Pool cleaner wheel, four per cleaner, 120,000 a year. One shape must serve driven and free wheels.

Datum: the axle's line and the tyre's inboard face; heights run outboard, in mm.

- Tyre, stretched on: bed radius 84.6 as moulded, between lips at 2.5 and 27.5 that reach in to radius 77.
- Two plastic ball bearings, 12 × 28 × 8, at −4 to 4 and 12.3 to 20.3. Their inner rings are loose on the axle; they also keep the wheel in place sideways.
- Pinion: 10 teeth, module 0.8, 25°, shifted 0.25 module, 66 from the axle, reaching to 11 with a 0.5 chamfer. It turns 17.5 times per turn of the wheel. The centres can shift by 0.25.
- Cap: rim 132 across, with a 133.6 bead at 17.2 to 18.2. It snaps on and is prised off.
- Loads: 30 N at the teeth in a jam, a few newtons of weight.
- Chlorinated water, no grease.

Ratio and pinion call for 175 internal teeth with a pitch radius of 70 mm, which fits inside the tyre. I mould them into the wheel, so the drive needs no separate gear.

Acetal runs on a metal pinion without grease. It also keeps its size in water: nylon could grow by 2%, or 1.4 mm at the teeth, far beyond what the mesh allows. The teeth have no draft over the 8 mm where the pinion runs, and 0.25 mm of backlash.

The rim's radius is 85.6 mm, so the tyre is stretched by 1 mm and grips. A 2.5 mm web joins rim and hub, braced by nine ribs on its inboard side.

In the hub, eight ribs grip each bearing's outer ring by 0.02 mm. A shoulder between the two bearings holds the wheel sideways.

Three lips catch the cap's bead. The mould's core reaches through windows in the web to form them, so no slides are needed.

The part in CadQuery (millimetres):

```python
"""Wheel."""

import math
import cadquery as cq

WALL = 2.5
TAPER = math.tan(math.radians(0.55))
ROOT_R = WALL / 2  # in the inside corners of the mouldings
TYRE_W = 30
TYRE_BED = 84.6
RIM_R = TYRE_BED + 1  # the tyre is drawn as moulded, and the rim stretches it
WEB_IN, WEB_OUT = 14.7, 17.2
WEB_RIBS, WEB_RIB_R, WEB_RIB_T = 9, 46, 1.7  # they brace the web against the hub
CAP_R = 66
CAP_SEAT_R, CAP_LIP, CAP_CATCHES, CAP_PLAY, CAP_CATCH = 67.2, 18.3, 3, 0.1, 0.7
BEARING_D = 28
BEARING_W = 8
BEARING_AT = (-4, 12.3)
SEAT_RIBS = 8
SEAT_PRESS = 0.02
MODULE = 0.8
RING_TEETH = 175
PRESSURE_ANGLE = 25
SHIFT = 0.25
BACKLASH = 0.25
RING_FACE = 8  # the straight length of the ring's teeth, from its mouth


def outline(*corners):
    """A sketch through corners (u, v), or (u, v, radius) where the corner is rounded."""
    points = [c[:2] for c in corners]
    sketch = cq.Sketch().polygon(points + points[:1])
    for u, v, radius in (c for c in corners if len(c) > 2):
        sketch = sketch.reset().vertices(cq.selectors.NearestToPointSelector((u, v, 0))).fillet(radius)
    return sketch.reset()


def turned(*corners):
    """The solid of revolution of corners (radius, height)."""
    return cq.Workplane("XZ").placeSketch(outline(*corners)).revolve(360, (0, 0, 0), (0, 1, 0))


def around(part, count, start=0):
    """Copies of a part, evenly spaced about the axis of the wheel."""
    return cq.Workplane("XY").newObject(
        [part.rotate((0, 0, 0), (0, 0, 1), start + 360 * k / count).val() for k in range(count)]
    )


def seat_ribs(d, z0, z1):
    """The ribs that centre a bearing: their crests have no draft and lie on the diameter d, with a lead-in at each end."""
    crest = d / 2
    rib = turned(
        (crest + 0.6, z0), (d / 2 + 1, z0), (d / 2 + 1, z1),
        (crest + 0.6, z1), (crest, z1 - 1.4), (crest, z0 + 1.4),
    ).intersect(
        cq.Workplane("XY", origin=(0, 0, z0 - 1)).box(d, 1.2, z1 - z0 + 2, centered=(False, True, False))
    )
    return around(rib, SEAT_RIBS)


def ring_gear_room(height):
    """The room inside the ring gear at that height, with a gap on +x. The teeth are straight where the pinion runs."""
    pitch_r, slope = MODULE * RING_TEETH / 2, math.tan(math.radians(PRESSURE_ANGLE))
    gap = MODULE * (math.pi / 2 + 2 * SHIFT * slope) + BACKLASH
    root_r, tip_r = pitch_r + MODULE * (SHIFT + 1.35), pitch_r + MODULE * (SHIFT - 1)
    size, points = 1 - 0.022 * max(height - WALL - RING_FACE, 0) / pitch_r, []
    for k in range(RING_TEETH):
        for r, side in ((tip_r, -1), (root_r, -1), (root_r, 1), (tip_r, 1)):
            turn = 2 * math.pi * k / RING_TEETH + side * (gap / 2 - (r - pitch_r) * slope) / r
            points.append(cq.Vector(size * r * math.cos(turn), size * r * math.sin(turn), height))
    return cq.Wire.makePolygon(points, close=True)


def wheel_windows():
    """T-shaped windows in the web, through which the mould forms the lips that hold the cap."""
    depth = CAP_LIP - WEB_IN + 1
    arc = (
        cq.Workplane("XY", origin=(61, 0, WEB_IN - 1))
        .box(9, 24, depth, centered=(False, True, False))
        .intersect(cq.Workplane("XY").circle(CAP_SEAT_R + 0.2).extrude(30))
    )
    stem = (
        cq.Workplane("XY", origin=(50, 0, WEB_IN - 1))
        .box(13, 4, depth, centered=(False, True, False))
        .edges("|Z")
        .fillet(1.5)
    )
    return around(arc.union(stem), CAP_CATCHES)


low, high, seat = WALL, TYRE_W - WALL, BEARING_D / 2 + 0.1
mouth = seat + (BEARING_W - 0.4) * TAPER
inner, outer = BEARING_AT[0] + BEARING_W, BEARING_AT[1]
hub_in, hub_out, ledge = BEARING_AT[0], outer + BEARING_W, CAP_LIP + 1.4

wheel = turned(
    (RIM_R, low), (RIM_R - 0.25, high, 1), (76.3, high, 0.8), (74.8, 23, 6), (71.5, ledge, 3),
    (CAP_SEAT_R, ledge), (CAP_SEAT_R - 0.05, WEB_OUT), (seat + 2.6, WEB_OUT, 1.2),
    (seat + 2.5, hub_out), (mouth + 0.4, hub_out), (mouth, hub_out - 0.4), (seat, outer),
    (seat - 1.45, outer), (seat - 1.6, inner + 1), (seat - 1.6, inner), (seat, inner), (mouth, hub_in + 0.4),
    (mouth + 0.4, hub_in), (seat + 2.4, hub_in), (seat + 2.7, WEB_IN, 1.2), (68, WEB_IN), (68, low),
    (73.2, low), (73.4, 18), (76.8, 21.8), (78.3, high - 2.3, ROOT_R),
    (RIM_R - 2.5, high - 2.3, ROOT_R), (RIM_R - 2.2, low),
)
wheel = wheel.union(seat_ribs(BEARING_D - SEAT_PRESS, hub_in + 0.6, hub_out - 0.6))

side = (
    cq.Workplane("XZ")
    .polyline([
        (seat + 1.5, WEB_IN + 1), (seat + 1.5, 0), (seat + 4, 0),
        (WEB_RIB_R, WEB_IN - 0.6), (WEB_RIB_R, WEB_IN + 1),
    ])
    .close()
    .extrude(2, both=True)
)
root_y = WEB_RIB_T / 2
edge_y = root_y - (WEB_IN + 2) * math.tan(math.radians(0.6))
brace = side.intersect(
    cq.Workplane("YZ")
    .polyline([(-edge_y, -1), (edge_y, -1), (root_y, WEB_IN + 1), (-root_y, WEB_IN + 1)])
    .close()
    .extrude(WEB_RIB_R + 1)
)
wheel = wheel.union(around(brace, WEB_RIBS, 180 / WEB_RIBS))

tip = CAP_R + CAP_PLAY
lip = turned(
    (tip, CAP_LIP), (CAP_SEAT_R + 0.5, CAP_LIP), (CAP_SEAT_R + 0.5, ledge),
    (tip + CAP_CATCH, ledge), (tip, CAP_LIP + 0.3),
).intersect(cq.Workplane("XY", origin=(60, 0, 0)).box(10, 22, 30, centered=(False, True, False)))
wheel = wheel.union(around(lip, CAP_CATCHES))
wheel = wheel.cut(wheel_windows())

room = cq.Solid.makeLoft([ring_gear_room(z) for z in (low - 1, low + RING_FACE, WEB_IN)], True)
wheel = wheel.cut(cq.Workplane(obj=room).cut(cq.Workplane("XY").circle(65).extrude(30)))

result = wheel
```
